A 15.5 kg battery hangs behind a drone's rear frame between two side supports. Design the right one, as seen from the front. Datum: x from the drone's middle, y aft from the battery's centre, z from the hinge root's mid-height; mm.

- Hinge root, flat faces at z = ±47. Top: four M6 on a 40 × 52 rectangle centred at x = 200, y = −130; the 40 side runs outward and 39° aft. Underneath: M6 at (140, −150) and (158, −149). A landing-leg socket lies on the same face, outboard of a line from (155, −122) to (199, −176).
- Battery side at x = 118. A guide rail between battery and support takes 4.2 mm tapping screws at y = 0, z = −144, −59 and 26, on a face at x = 122.
- Battery tray: underside at z = −212, 4.2 mm tapping screws at x = 106, y = ±69.
- M6 locking plunger at y = 54, z = 16.
- Radar, 150 g, shared with the left support: face at y = 99, M4 at x = 72, z = −66 and −122.
- Hard landing: 380 N on this side.
- 2,000 a year.

The battery's centre lies 130 mm behind the root's upper screws, so a hard landing gives 380 × 0.13 = 49 N·m. I hold the support on both faces of the root, and the moment becomes a pull and push about 94 mm apart, some 530 N each, instead of prying on one ear.

One blank of 4 mm 5052-H32 does it, laser-cut and folded four times: an upper ear, a lower ear, a sill for the tray and a rear flange for the radar. At 2,000 a year this needs no dedicated tool.

Two bends lie between the upper and lower ears, so their holes can scatter by about half a millimetre. The upper four are 6.6 mm and place the part; the lower two are opened to 7 mm. The gap between the ears scatters too, and at 94 mm, the root's own height, about half of the supports would be too tight to go on. So the lower ear lies 0.5 mm below the root, for a gap of 94.5 mm, with 0.5 mm shims between them where room is left.

The upright plate's inner face is at x = 122, which leaves 4 mm beside the battery. Five windows take weight out of it. The plunger's hole is sized for a clinch nut, because 4 mm of soft sheet is too short a thread.

The part in FreeCAD (millimetres):

```python
"""Cradle right. Here y is 461 more and z 614 more than in the brief."""

import FreeCAD as App
import Part
from FreeCAD import Vector
import math

BOTH = (1, -1)


def sin(degrees):
    return math.sin(math.radians(degrees))


def cos(degrees):
    return math.cos(math.radians(degrees))


def corners(u, v, at=(0, 0)):
    return [(at[0] + a * u, at[1] + b * v) for a in BOTH for b in BOTH]


ARM_ANGLE = 39
ARM_Z = {-1: 703, 1: 614}  # front, rear
PIN_X = 247
PIN_Y = 235
PIN_OFF = 38
CHEEK = 47
LEG_PAD, LEG_BOLTS, STAY_SCREWS = (24, -66), (20, 26), [(140, 311), (158, 312)]  # the upper ear's screws, by their middle and half their spacing along and across the arm; the lower ear's, in plan
BATTERY_Y = 461
CRADLE_X, CRADLE_T, CRADLE_FOOT, CRADLE_BACK = 122, 4, 398, 556
STAY_HOLE_D = 7  # ISO 273 coarse for M6, since two bends lie between the cradle's lower ear and its upper one
STAY_ROOM = 0.5  # between the root and the lower ear, since the gap between the ears scatters too; shims fill what is left
TRAY_SCREWS_Y, GUIDE_SCREWS_Z, PLUNGER = (392, 530), (470, 555, 640), (515, 630)
REAR_RADAR_SCREWS = corners(72, 28, (0, 520))
X, Y, Z = Vector(1, 0, 0), Vector(0, 1, 0), Vector(0, 0, 1)
CLEAR = {2.5: 2.9, 3: 3.4, 4: 4.5, 5: 5.5, 6: 6.6, 8: 9, 10: 11}


def outline(points, r=0):
    """A face through (u, v) or (u, v, corner radius)."""
    spots = [Vector(p[0], p[1], 0) for p in points]
    stops = []
    for i, p in enumerate(points):
        radius = p[2] if len(p) > 2 else r
        spot = spots[i]
        if not radius:
            stops.append([spot])
            continue
        a = (spots[i - 1] - spot).normalize()
        b = (spots[(i + 1) % len(spots)] - spot).normalize()
        half = a.getAngle(b) / 2
        reach = radius / math.tan(half)
        middle = (a + b).normalize() * (radius / math.sin(half) - radius)
        stops.append([spot + a * reach, spot + middle, spot + b * reach])
    edges = []
    for before, stop in zip([stops[-1]] + stops[:-1], stops):
        edges.append(Part.LineSegment(before[-1], stop[0]).toShape())
        if len(stop) == 3:
            edges.append(Part.Arc(*stop).toShape())
    return Part.Face(Part.Wire(edges))


AXIS_X, AXIS_Y = PIN_X - PIN_OFF * sin(ARM_ANGLE), PIN_Y + PIN_OFF * cos(ARM_ANGLE)


def from_hinge(s, n):
    """The plan's x and y of a point that lies s out along the arm from the hinge, and n square to it."""
    return AXIS_X + s * cos(ARM_ANGLE) + n * sin(ARM_ANGLE), AXIS_Y + s * sin(ARM_ANGLE) - n * cos(ARM_ANGLE)


def bend(start, end, up):
    """The plate's edge, bent square along start to end (y, z), on its right, towards +x (up 1) or -x (up -1)."""
    a, b = Vector(CRADLE_X, *start), Vector(CRADLE_X, *end)
    thick = X * CRADLE_T
    strip = Part.Face(Part.makePolygon([a, b, b + thick, a + thick, a]))
    centre = a + X * (2 * CRADLE_T if up > 0 else -CRADLE_T)
    return strip.revolve(centre, (a - b) * up, 90)


def pierced(sheet, d, places, axis):
    """Drills a sheet along the axis at places on its face."""
    depth = 2 * CRADLE_T
    return sheet.cut([Part.makeCylinder(d / 2, 2 * depth, place - axis * depth, axis) for place in places])


CLINCH_HOLE = {4: 5.4, 5: 6.4, 6: 8.7}
CRADLE_SCREWS = [from_hinge(*q) for q in corners(*LEG_BOLTS, LEG_PAD)]
CRADLE_WINDOWS = [[(390, 422), (447, 422), (447, 488), (390, 488)], [(390, 502), (447, 502), (447, 580), (390, 552)], [(475, 422), (532, 422), (532, 510), (475, 510)],
                  [(475, 524), (532, 524), (532, 610), (475, 610)], [(346, 590), (388, 590), (420, 638), (346, 638)]]
CRADLE_TOP, CRADLE_STAY, TRAY_SCREW_X = ARM_Z[1] + CHEEK, ARM_Z[1] - CHEEK - STAY_ROOM, 106


def make_cradle_right():
    """The right side, drawn in y and z. Its two ears are screwed on both cheeks of a hinge root."""
    t = CRADLE_T
    top, foot, back, front, ear_end, rear_foot, rear_top = CRADLE_TOP - t, CRADLE_FOOT + 2 * t, CRADLE_BACK - t, 328, 440, 478, 562
    low = CRADLE_STAY + t

    plate = outline([(front, top), (ear_end, top), (ear_end, top - 6), (back - 6, top - 6, 10), (back - 6, rear_top), (back, rear_top), (back, rear_foot), (back - 6, rear_foot), (back - 6, foot), (376, foot), (376, low + 6, 2), (370, low + 6, 2), (370, low), (front, low)]).extrude(Z * t)
    plate = plate.cut([outline(window, 8).extrude(Z * t) for window in CRADLE_WINDOWS])
    plate.Placement = App.Placement(X * CRADLE_X, App.Rotation(Vector(1, 1, 1), 120))  # x, y, z to y, z, x
    plate = pierced(plate, CLEAR[4], [Vector(CRADLE_X, BATTERY_Y, z) for z in GUIDE_SCREWS_Z], X)
    plate = pierced(plate, CLINCH_HOLE[6], [Vector(CRADLE_X, *PLUNGER)], X)

    root = CRADLE_X + 2 * t  # where the ears leave their bends
    ear = outline([(root, ear_end), (root, front), (192, 286, 8), (245, 316, 8), (210, 380, 8)]).extrude(Z * t)
    ear.translate(Z * CRADLE_TOP)
    ear = pierced(ear, CLEAR[6], [Vector(x, y, CRADLE_TOP) for x, y in CRADLE_SCREWS], Z)

    lower = outline([(root, front), (root, 370), (136, 370, 3), (149, 341), (169, 317, 6), (166, 302, 5), (131.5, 302, 4)]).extrude(Z * t)
    lower.translate(Z * (CRADLE_STAY - t))
    lower = pierced(lower, STAY_HOLE_D, [Vector(x, y, CRADLE_STAY) for x, y in STAY_SCREWS], Z)

    sill = Part.makeBox(21, back - 6 - 376, t, Vector(CRADLE_X - t - 21, 376, CRADLE_FOOT))
    sill = pierced(sill, CLEAR[4], [Vector(TRAY_SCREW_X, y, CRADLE_FOOT) for y in TRAY_SCREWS_Y], Z)

    stay = Part.makeBox(58, t, rear_top - rear_foot, Vector(CRADLE_X - t - 58, CRADLE_BACK, rear_foot))
    stay = pierced(stay, CLEAR[4], [Vector(x, CRADLE_BACK, z) for x, z in REAR_RADAR_SCREWS if x > 0], Y)

    bends = [bend((ear_end, top), (front, top), 1), bend((376, foot), (back - 6, foot), -1), bend((back, rear_foot), (back, rear_top), -1), bend((front, low), (370, low), 1)]
    return plate.multiFuse([*bends, ear, sill, stay, lower]).removeSplitter()


result = make_cradle_right()
Part.show(result)
```
